Please design the arm that carries one motor of a small four-rotor drone. We need 2,000 a year. Datum: the craft's centre, x along the arm.

The motor axis is at x = 120. Its base is 23 mm across, with four M3 threads on a 16 mm circle at 45° to the arm. A screw with a 6 mm washer in the motor's middle must come out from below.

Two plates clamp the arm as far as x = 42, with M3 screws through everything at x = 29 and 37.5. Between them a fixed spur, 6.15 mm wide, points outward from a hub face at x = 8.95 and ends at 17.8; its midline is at y = 2.07. A 5.5 mm screw head hangs at (21.47, 2.07). The arm must slide out past both.

Two of the four corners are mirrored. A lead sleeve 8 mm wide lies along the top. Load: 14 N upward at the motor, and crashes.

The arm is routed from 5.5 mm phenolic laminate, which is light and needs no tooling. The root is a fork with a slot 6.2 mm wide, 0.05 mm wider than the spur. It runs to x = 24.6, so it also passes the screw head with 0.35 mm to spare, and the arm pulls straight out once its two screws are gone.

The slot lies off the midline, so mirrored corners need a mirrored arm. Plain through holes and equal 0.5 mm bevels on both faces let one arm serve all four, turned over where needed.

The beam is 9 mm wide, enough to carry the sleeve. Bending stress where it narrows is 14 × 68 / 44 = 22 MPa, against about 100 MPa. That covers thrust but not crashes: the beam breaks at about 100 × 44 / 68 = 65 N at the motor, and a 0.7 kg craft that falls 500 mm onto one motor and stops within 20 mm brings 0.7 × 9.81 × 500 / 20 = 172 N. Before any are made, the laminate must change to 5.5 mm carbon-fibre epoxy plate, routed to the same outline; at about 500 MPa it bears some 320 N, though a harder crash can still break an arm. The end widens to about 23 mm to carry the motor base and runs 23 mm beyond its axis. A 6.5 mm hole lets the motor's screw and washer out. The screw holes at the root are 3.1 mm, a close fit.

CAD program (CadQuery, mm):

```python
"""Arm. Lies along x, from the craft's centre. Its fork clears the stack screw's head, so two screws free the arm."""

import math
import cadquery as cq

DIAGONAL = 240
MOTOR_R = DIAGONAL / 2
ARM_ANGLE = 39.5  # from the cross axis: a squashed X
ARM_T = 5.5
ROOT_SCREWS = (29, 37.5)  # along the arm
M3_HOLE = 3.2
ARM_W, ROOT_HOLE = 9, 3.1  # the arm screws' holes fit closely
ARM_ROOT = 9
FORK_W = 6.2
MOTOR_PCD, MOTOR_OPENING = 16, 6.5  # motor mount: four M3 on a 16 circle
BEVEL = 0.5  # on the arm's outline, on both faces
ARM_SHAPE = [(45, ARM_W / 2, 60), (101, ARM_W / 2, 25), (113, 12, 4), (119.5, 10, 5), (125.5, 12, 4), (143, 3, 3)]
STACK = 30.5


def outline(corners, plane="XY"):
    """A closed wire through corners (u, v, radius)."""
    points = [cq.Vector(u, v) for u, v, _ in corners]
    arcs = []
    for i, (_, _, r) in enumerate(corners):
        p = points[i]
        back = (points[i - 1] - p).normalized()
        ahead = (points[(i + 1) % len(points)] - p).normalized()
        half = back.getAngle(ahead) / 2
        reach = r / math.tan(half)
        middle = p + (back + ahead).normalized() * (r / math.sin(half) - r)
        arcs.append([(q.x, q.y) for q in (p + back * reach, middle, p + ahead * reach)])

    start, middle, end = arcs[0]
    sketch = cq.Workplane(plane).moveTo(*start).threePointArc(middle, end)
    for start, middle, end in arcs[1:]:
        sketch = sketch.lineTo(*start).threePointArc(middle, end)
    return sketch.close()


def flip_y(corners):
    return [(u, -v, r) for u, v, r in reversed(corners)]


def turned(u, v, degrees):
    c, s = math.cos(math.radians(degrees)), math.sin(math.radians(degrees))
    return u * c - v * s, u * s + v * c


MOTOR_HOLES = [turned(MOTOR_PCD / 2, 0, 45 + 90 * k) for k in range(4)]
FORK = turned(STACK / 2, STACK / 2, -ARM_ANGLE)  # the stack screw, as its arm sees it

fork = [(ARM_ROOT, -FORK_W / 2, 1.8), (FORK[0] + FORK_W / 2, -FORK_W / 2, 3)]
side = [(26, 9, 20)] + ARM_SHAPE
root = [(ARM_ROOT, -6.5, 1), *[(u, FORK[1] + v, r) for u, v, r in fork + flip_y(fork)], (ARM_ROOT, 9.8, 1)]

holes = (
    cq.Workplane("XY")
    .pushPoints([(r, 0) for r in ROOT_SCREWS])
    .circle(ROOT_HOLE / 2)
    .pushPoints([(MOTOR_R + x, y) for x, y in MOTOR_HOLES])
    .circle(M3_HOLE / 2)
    .pushPoints([(MOTOR_R, 0)])
    .circle(MOTOR_OPENING / 2)
    .extrude(ARM_T)
)
arm = (
    outline(root + side + flip_y(side))
    .extrude(ARM_T)
    .faces("|Z")
    .edges()
    .chamfer(BEVEL)
    .cut(holes)
)

result = arm
```
